Joins a small motor to a stirring wire. The wire's far end rubs on a wall with 0.03 N, less than 1 mm from the axis, so torque is tiny, but the wire must run true and mustn't work loose over years of short starts.

Heights in mm along the common vertical axis, from the underside of the head's base plate. The motor shaft, 2.0 in diameter, points down and ends at 10.1; the motor's boss is at 13.9. Its screw heads lie 6.5 or more from the axis and reach down to 12.4. The wire, 0.6 in diameter, comes up from below; a sensor's soldered tail lies under the coupling, up to 5.6. Spacers stand 16.5 to the left and right, so tools reach it from the front only. The wire must be replaceable. Indoor air with some water vapour. 250 a year.

Between the sensor's tail and the motor there are 8.3 mm. A body 7.2 long, from 6.2 to 13.4, leaves about half a millimetre at each end.

I turn it from free-cutting brass, which takes small drills and M2 threads well and doesn't rust. Both bores are made in one chucking, so the wire runs true to the shaft: 2.05 mm, 3.5 deep from the top, and 0.65 mm for the remaining 3.7.

Each is clamped by an M2 set screw with a dog point, both from the front. Their holes stop inside the bores, so wire and shaft are pressed against solid brass on the far side. With thread lock they stay tight, and the wire can still be changed.

The 9 mm diameter gives a 4 mm screw almost its whole length of thread, and keeps 2 mm off the motor's screw heads. The shaft's screw stands out by 0.5 mm, which harms nothing here.

CAD program (CadQuery, mm):

```python
"""Coupling, its underside on z = 0, which is 6.2 above the underside of the head's base plate. The screws' holes end at the bores, so that wire and shaft are clamped against solid brass."""

import cadquery as cq

M2 = 2
M2_CORE = 1.6
WIRE_D = 0.6
COUPLING_D = 9
COUPLING_L = 7.2
SET_SCREW_IN = 1.8
SET_THREADS = (3.7, 4.3)
SET_RUNOUT = 0.6
SHAFT_D, SHAFT_DEPTH, BORE_PLAY = 2, 3.5, 0.05
SET_SCREW_ZS = (SET_SCREW_IN, COUPLING_L - SET_SCREW_IN)

coupling = (
    cq.Workplane("XY")
    .circle(COUPLING_D / 2)
    .circle((WIRE_D + BORE_PLAY) / 2)
    .extrude(COUPLING_L)
    .faces(">Z")
    .workplane()
    .pushPoints([(0, 0)])
    .hole(SHAFT_D + BORE_PLAY, SHAFT_DEPTH)
)
for z, depth in zip(SET_SCREW_ZS, SET_THREADS):
    coupling = (
        coupling.copyWorkplane(cq.Workplane("XZ", origin=(0, -COUPLING_D / 2, 0)))
        .pushPoints([(0, z)])
        .hole(M2, depth)
        .pushPoints([(0, z)])
        .hole(M2_CORE, depth + SET_RUNOUT)
    )

result = coupling
```
